Inside a robot's elbow, a motor pinion turns a hollow wrist shaft through one wheel, while a thinner shaft runs through the middle. Distances run forward along the shafts, from the rear face of the thinner shaft's bearing.
- That bearing, 15 × 28 × 7 mm, sits from 0 to 7; the wheel holds its outer ring, which must slide.
- The hollow shaft, 25.03 mm outside and 17.4 inside, begins at 7.5; its first 3 mm are bored to 21. Its key is 4 × 4 × 10 mm, centred at 17.5 and sunk 2.5.
- A bearing, 25 × 42 × 9 mm, starts at 23; the wheel locates its inner ring.
- The pinion has 42 teeth, module 1.5, 20°, from −1 to 17, on an 84 mm centre distance. The wheel turns 5:3 slower.
- Behind the wheel, the rims of two other gears end at −4 and −3; in front, one begins at 23.
- Peak torque at the wheel: 33 N m, reversing, in grease.
- 1,500 a year.

Five to three from 42 teeth gives 70, and (42 + 70) × 1.5 / 2 is the 84 mm asked for. The teeth run from 0 to 16, inside the pinion's 18 mm width and clear of the gears on both sides.

The bore is 25 mm, so the shaft is a press fit with 0.03 mm of grip. Under the rim that presses at about 63 MPa. The 5.5 mm there where the shaft has its full wall carry 0.12 × 63 × π × 25² / 2 × 5.5 = 41 N m, more than the peak, so the key only backs it up.

Behind the shaft's end the bore opens to 28.01 mm, 7 mm deep, where the thin shaft's bearing slides. In front, a 36 mm hub steps down to a 31 mm nose ending at 23, which meets only the inner ring of the next bearing.

The wheel is turned, broached and hobbed soft in 16MnCr5, case-hardened for the flanks, then ground in the bore. The keyway's roof is 14.3 mm from the axis and the bearing seat's wall 14.0, so the broach also leaves a groove 4 mm wide and about 0.3 deep along the seat, which the model omits. Once its edges are deburred, the ring still slides.

The model, in FreeCAD:

```python
"""J5 wheel, which drives the hollow shaft.

Z runs forward along the shafts; the rear face of the thinner shaft's bearing, the brief's 0, is at z = 45.
"""

from math import acos, cos, degrees, pi, radians, sin, tan

import FreeCAD as App
import Part
from FreeCAD import Vector


def polar(radius, angle):
    return Vector(radius * cos(radians(angle)), radius * sin(radians(angle)), 0)


EDGE = 0.5  # chamfer on turned edges
EASY = 0.01
BACKLASH = 0.05

# Spur teeth, 20 degrees, between two heights.
module, teeth, z0, z1 = 1.5, 70, 45, 61
pitch_radius = module * teeth / 2
root = pitch_radius - 1.25 * module

# Steps (diameter, from, to) along Z.
outside = [(module * (teeth + 2), z0, z1), (36, 61, 66), (31, 66, 68)]
inside = [(28 + EASY, 45, 52), (25, 52, 68)]

# A parallel key on the +X side of a shaft.
shaft, key_width, key_height, sunk = 25, 4, 4, 2.5
floor = shaft / 2 - sunk
roof = floor + key_height + 0.3


def contour(steps, way):
    """(radius, height) along turned steps, with every standing corner chamfered. way: 1 outside, -1 in a bore."""
    points = []
    for k, (d, low, high) in enumerate(steps):
        before, after = (way * (d - steps[n][0]) / 2 > 2 * EDGE + EASY if 0 <= n < len(steps) else True for n in (k - 1, k + 1))
        points += [(d / 2 - way * EDGE, low), (d / 2, low + EDGE)] if before else [(d / 2, low)]
        points += [(d / 2, high - EDGE), (d / 2 - way * EDGE, high)] if after else [(d / 2, high)]
    return points


def turned(outside, inside):
    points = [Vector(r, 0, z) for r, z in contour(outside, 1) + contour(inside, -1)[::-1]]
    profile = Part.Face(Part.makePolygon(points + points[:1]))
    return profile.revolve(Vector(0, 0, 0), Vector(0, 0, 1), 360)


def half_tooth(radius):
    """Half the angle that an involute tooth fills at this radius, in degrees."""
    pressure = radians(20)
    roll = acos(min(pitch_radius * cos(pressure) / radius, 1))
    return degrees((pi * module / 2 - BACKLASH) / (module * teeth) + tan(pressure) - pressure - tan(roll) + roll)


def cut_teeth(body):
    """Cuts spur teeth into a rim, one slot for each tooth, from the root circle outward; a tooth stands on +X."""
    tip = pitch_radius + 1.05 * module
    sides = [(r, 180 / teeth - half_tooth(r)) for r in (root, pitch_radius, tip)]
    left = [polar(r, a) for r, a in sides]
    right = [polar(r, -a) for r, a in sides]
    gap = Part.Wire([
        Part.Arc(*left).toShape(),
        Part.Arc(left[2], Vector(tip, 0, 0), right[2]).toShape(),
        Part.Arc(*right[::-1]).toShape(),
        Part.LineSegment(right[0], left[0]).toShape(),
    ])
    slot = Part.Face(gap).extrude(Vector(0, 0, z1 - z0))
    slot.translate(Vector(0, 0, z0))
    slots = [slot.rotated(Vector(0, 0, 0), Vector(0, 0, 1), (k + 0.5) * 360 / teeth) for k in range(teeth)]
    return body.cut(slots)


piece = turned(outside, inside)

bore_z0, bore_z1 = inside[-1][1:]
keyway = Part.makeBox(roof, key_width, bore_z1 - bore_z0, Vector(0, -key_width / 2, bore_z0))
piece = piece.cut(keyway)

piece = cut_teeth(piece)

result = piece.removeSplitter()
Part.show(result)
```
